When a goal is scored on a foosball table, a 30 mm ball of 15 g flies out through an opening in the end wall, 172 mm wide and 52 mm high, and this part must stop it and bring it to rest where a hand can take it. The middle of the opening's lower edge is the datum; four 2.9 mm screws with 5.5 mm heads enter the wall's flat outer face at ±84 mm across, 84.5 mm above and 90.5 mm below, and the wall itself ends 102 mm above and 136 mm below. It may stand out 87 mm from the wall, is used indoors, and has to survive hard shots and children's hands; 40,000 are needed a year.

Hard shots call for a tough plastic, so the box is injection-moulded polypropylene, 2.5 mm thick. The ball meets a sloping hood, which turns it downwards. The floor falls 1.5° away from the wall and leads it under the hood's edge into an open tray, 87 mm from the wall at its lip.

The gap under the hood is 35.6 mm, 5.6 mm more than the ball. The lip stands about 17 mm above the floor, higher than the ball's centre, so the ball stays in the tray.

At the wall the box is 175 mm wide inside, which clears the opening. Its cheeks taper by 8°, for draft. The flange is 214 × 188 mm and carries the four screw holes. A 6 mm high rim stiffens it.

A floor that falls outwards would lock in a mould that opened square to the wall. The mould therefore opens on a 3° slant, and its halves meet across the tray's opening.

CAD program (FreeCAD, mm):

```python
"""Goal box. The ball strikes the hood, drops, and rolls under the notch into the open tray.

y is up from the middle of the flange, which lies 3 mm below the middle of the opening's lower edge; z is out from the wall.
"""

import FreeCAD as App
import Part
from FreeCAD import Vector
from math import radians, tan

BOX_WALL = 2.5
BOX_FLANGE_W, BOX_FLANGE_H, BOX_FLANGE_R, BOX_RIM, BOX_RIM_W = 214, 188, 11, 6, 2
BOX_ROOT_W, BOX_TAPER, BOX_EDGE_R = 180, 8, 5
BOX_TOP, BOX_BROW, BOX_KNEE, BOX_NOTCH, BOX_LIP = (79, 0), (77, 16), (9, 67), (-42, 52), (-62, 87)  # (y, z)
BOX_FLOOR, BOX_FALL = -79, 1.5  # the floor falls towards the lip, in degrees
BOX_PULL = BOX_FALL + 1.5  # the mould opens along this slant
BOX_SCREWS = [(x, y) for x in (-84, 84) for y in (-87.5, 87.5)]


def floor_at(z):
    return BOX_FLOOR - z * tan(radians(BOX_FALL)), z


def prism(points, direction):
    return Part.Face(Part.makePolygon(points + points[:1])).extrude(direction)


def hood(profile, inset):
    """A side profile of the goal box, between its tapering cheeks."""
    body = prism([Vector(-BOX_ROOT_W, y, z) for y, z in profile], Vector(2 * BOX_ROOT_W, 0, 0))
    centres = [(e, e.CenterOfMass) for e in body.Edges]
    ridges = [e for e, c in centres if abs(c.x) < 1 and c.y > 0 and c.z > 0.1]
    body = body.makeFillet(BOX_EDGE_R + 3 - inset, ridges)

    root, height = BOX_ROOT_W / 2 - inset, 2 * BOX_LIP[1]
    crown = root - height * tan(radians(BOX_TAPER))
    cheeks = prism(
        [Vector(x, BOX_FLANGE_H, z) for x, z in [(-root, 0), (root, 0), (crown, height), (-crown, height)]],
        Vector(0, -2 * BOX_FLANGE_H, 0),
    )
    body = body.common(cheeks)
    # the edges around both cheeks, except those at the wall
    centres = [(e, e.CenterOfMass) for e in body.Edges]
    rims = [e for e, c in centres if abs(c.x) > 1 and c.z > 0.1]
    return body.makeFillet(BOX_EDGE_R - inset, rims)


def rounded(width, height, radius, z):
    x, y = width / 2 - radius, height / 2 - radius
    arcs = [
        Part.makeCircle(radius, Vector(cx, cy, z), Vector(0, 0, 1), 90 * i, 90 * i + 90)
        for i, (cx, cy) in enumerate([(x, y), (-x, y), (-x, -y), (x, -y)])
    ]
    edges = []
    for arc, following in zip(arcs, arcs[1:] + arcs[:1]):
        edges += [arc, Part.makeLine(arc.valueAt(arc.LastParameter), following.valueAt(following.FirstParameter))]
    return Part.Wire(edges)


def tapered(width, height, radius, z_wide, z_narrow):
    """A rounded block that narrows from z_wide to z_narrow."""
    inset = abs(z_narrow - z_wide) * tan(radians(BOX_PULL + 1.5))
    wide = rounded(width, height, radius, z_wide)
    narrow = rounded(width - 2 * inset, height - 2 * inset, radius - inset, z_narrow)
    return Part.makeLoft([wide, narrow], True, True)


def goal_box_body():
    profile = [BOX_TOP, BOX_BROW, BOX_KNEE, BOX_NOTCH, BOX_LIP, floor_at(BOX_LIP[1]), floor_at(0)]
    flange = tapered(BOX_FLANGE_W, BOX_FLANGE_H, BOX_FLANGE_R, 0, BOX_RIM)
    recess = tapered(
        BOX_FLANGE_W - 2 * BOX_RIM_W - 1, BOX_FLANGE_H - 2 * BOX_RIM_W - 1, BOX_FLANGE_R - BOX_RIM_W, BOX_RIM, BOX_WALL
    )
    return flange.cut(recess).fuse(hood(profile, 0)).removeSplitter()


w, lip = BOX_WALL, BOX_LIP[1] - BOX_WALL
room = [(BOX_TOP[0] - w, 0), (BOX_BROW[0] - w, BOX_BROW[1] - w / 2), (BOX_KNEE[0] - w / 4, BOX_KNEE[1] - 1.1 * w), (BOX_NOTCH[0], BOX_NOTCH[1] - w),
        (BOX_NOTCH[0] - 3, lip), (floor_at(lip)[0] + w, lip), (BOX_FLOOR + w, 0)]
screws = [Part.makeCone(1.9, 1.65, w, Vector(x, y, 0)) for x, y in BOX_SCREWS]
box = goal_box_body().cut(hood(room, w)).cut(Part.makeCompound(screws)).removeSplitter()

result = box
Part.show(result)
```
